Behind a six-rotor drone's body, two of these arms carry the rear motors, mirrored left and right. From the rotor axis, along the arm, each takes a motor with M3 holes at 16 to 19 mm or M2 holes at 12 to 16 mm, a 5.5 mm leg with an M3 thread at 42.2 mm, a tied-on speed controller with a 10 mm strap between 98 and 112 mm, and then two body plates 3 mm apart that grip it from 112 mm inward, with M3 fasteners at 116.2 mm, 5.8 mm each side of the centre line, and at 129.2 mm on it; a circuit board's screw hole at 127.9 mm, 8.9 mm to one side, needs 7 mm across kept free in the gap for an M3 head, nut or spacer. Its worst load is 22.4 N up and 11.2 N outward at the foot, 50 mm below; it must insulate, and the yearly need is 6,000.

Three fasteners in a triangle hold the root, and their pattern is symmetrical. Being flat, one piece serves left and right anyway, if it is turned over; making the rest of the arm symmetrical too lets it go in either way up.

It is routed from FR4, 3 mm thick to fill the gap between the plates. The strap sits in notches 12.2 mm long and 2.2 mm deep, just outside the body. These leave 14.8 mm of width where the bending is nearly greatest: 22.4 x 68.8 + 11.2 x 51.5 = 2,118 N mm, or 95 MPa against 340 MPa. For that reason no window is cut between the notches; the last one ends at 82 mm.

Further out, two triangles back to back and long windows beside the leg save weight. The root tapers behind the outer pair of fasteners to an 8 mm tongue. At its full 19.2 mm width it would run into the screw head.

The part in build123d (millimetres):

```python
"""Rear arm. Zero is the rotor axis, and the root lies toward -x."""

import math
from build123d import *

ARM_T = 3  # stock laminate; fills the gap between the body plates
INSIDE_R = 1  # inside corners of windows and outlines
M3_HOLE = 3.2
M2_HOLE = 2.2
PAD_HALF = 12.5
PAD_NOSE, PAD_NOSE_R = 16.4, 14
PAD_CORNER, PAD_SHOULDER = 10.5, -9
PAD_BULGE, PAD_BULGE_R = 0.8, 4
NECK = (-14, 8.4)
SHAFT_HOLE = 9
MOTOR_M3 = (16, 19)  # the standard 16 x 19 mm M3 pattern of 22xx motors, either way round
MOTOR_M2 = 16  # the standard 12 x 16 mm M2 pattern of 18xx motors
LEG_AT = -42.2
TRUSS_HALF, TRUSS_R = 6.1, 3
ISLAND = (LEG_AT, 4.8, 6)  # the side windows give way to the leg
TRUSS_OUTER = [(-22.4, TRUSS_HALF), (-36, 1.15, TRUSS_R)]  # a side window's corners, outboard and inboard of the island
TRUSS_INNER = [(-49, 1.4, TRUSS_R), (-63.5, TRUSS_HALF)]
NECK_TRIANGLE = (-16.4, -30.5, 4.6)  # base, apex, half width
TWIN_TRIANGLES = [(-68, -54, 4.6), (-70.3, -84.3, 4.6)]
REAR_HALF, REAR_NOTCH = 9.6, (-98.8, -111, 7.4)
REAR_BOLTS = [(-116.2, 5.8), (-129.2, 0)]
REAR_POST = (-116.2, -5.8)
ROOT_END, ROOT_TAPER, ROOT_R = 4.5, 15, 3  # the roots' ends between the plates
TONGUE_L, TONGUE_HALF = 6.5, 4  # a root ends in a tongue, which leaves 7 mm across at each board hole for an M3 head, nut or spacer


def rounded(corners, radius=0):
    """A face through corners (x, y), rounded to radius; a third value is that corner's own radius."""
    with BuildSketch() as face:
        with BuildLine():
            FilletPolyline(*[c[:2] for c in corners], radius=[c[2] if len(c) > 2 else radius for c in corners], close=True)
        make_face()
    return face.sketch


def flipped(side):
    """The same corners on the other side of the x axis, on the way back."""
    return [(x, -y, *r) for x, y, *r in reversed(side)]


def triangle(base, apex, half):
    """A truss window that points along x."""
    return rounded([(base, half), (apex, 0), (base, -half)], INSIDE_R)


def corners_near(sketch, points, reach):
    return [v for v in sketch.vertices() if any(math.dist((v.X, v.Y), p) < reach for p in points)]


def notched(half, notch):
    """An arm's edge past its tie notch."""
    start, end, floor = notch
    return [(start, half), (start, floor, INSIDE_R), (end, floor, INSIDE_R), (end, half)]


def arm_sketch(edge, bolts, inner_truss):
    """The arm without its twin triangles: motor pad, truss round the leg, and a root that narrows to a tongue round its inner bolt."""
    end = bolts[-1][0] - ROOT_END
    root = [(end + ROOT_TAPER, edge[-1][1], ROOT_R), (end + TONGUE_L, TONGUE_HALF, ROOT_R), (end, TONGUE_HALF, ROOT_R)]
    side = [(PAD_CORNER, PAD_HALF), (PAD_SHOULDER, PAD_HALF), (*NECK, INSIDE_R), *edge, *root]
    with BuildSketch() as arm:
        add(rounded([(PAD_NOSE, 0, PAD_NOSE_R), *side, *flipped(side)]))
        with GridLocations(0, 2 * (PAD_HALF + PAD_BULGE - PAD_BULGE_R), 1, 2):
            Circle(PAD_BULGE_R)
        fillet(corners_near(arm, [(0, PAD_HALF), (0, -PAD_HALF)], PAD_BULGE_R), PAD_BULGE_R)
        Circle(SHAFT_HOLE / 2, mode=Mode.SUBTRACT)
        for angle in (45, -45):
            SlotCenterToCenter(MOTOR_M2, M2_HOLE, rotation=angle, mode=Mode.SUBTRACT)
        with PolarLocations(sum(MOTOR_M3) / 4, 4):
            SlotCenterToCenter((MOTOR_M3[1] - MOTOR_M3[0]) / 2, M3_HOLE, mode=Mode.SUBTRACT)
        add(triangle(*NECK_TRIANGLE), mode=Mode.SUBTRACT)
        window = rounded([*TRUSS_OUTER, ISLAND, *inner_truss], INSIDE_R)
        add(window, mode=Mode.SUBTRACT)
        mirror(window, Plane.XZ, mode=Mode.SUBTRACT)
        with Locations((LEG_AT, 0), *bolts):
            Circle(M3_HOLE / 2, mode=Mode.SUBTRACT)
    return arm.sketch


with BuildPart() as arm:
    extrude(arm_sketch(notched(REAR_HALF, REAR_NOTCH), [REAR_POST, *REAR_BOLTS], TRUSS_INNER), ARM_T)
    with BuildSketch():
        for sizes in TWIN_TRIANGLES:
            add(triangle(*sizes))
    extrude(amount=ARM_T, mode=Mode.SUBTRACT)

result = arm.part
```
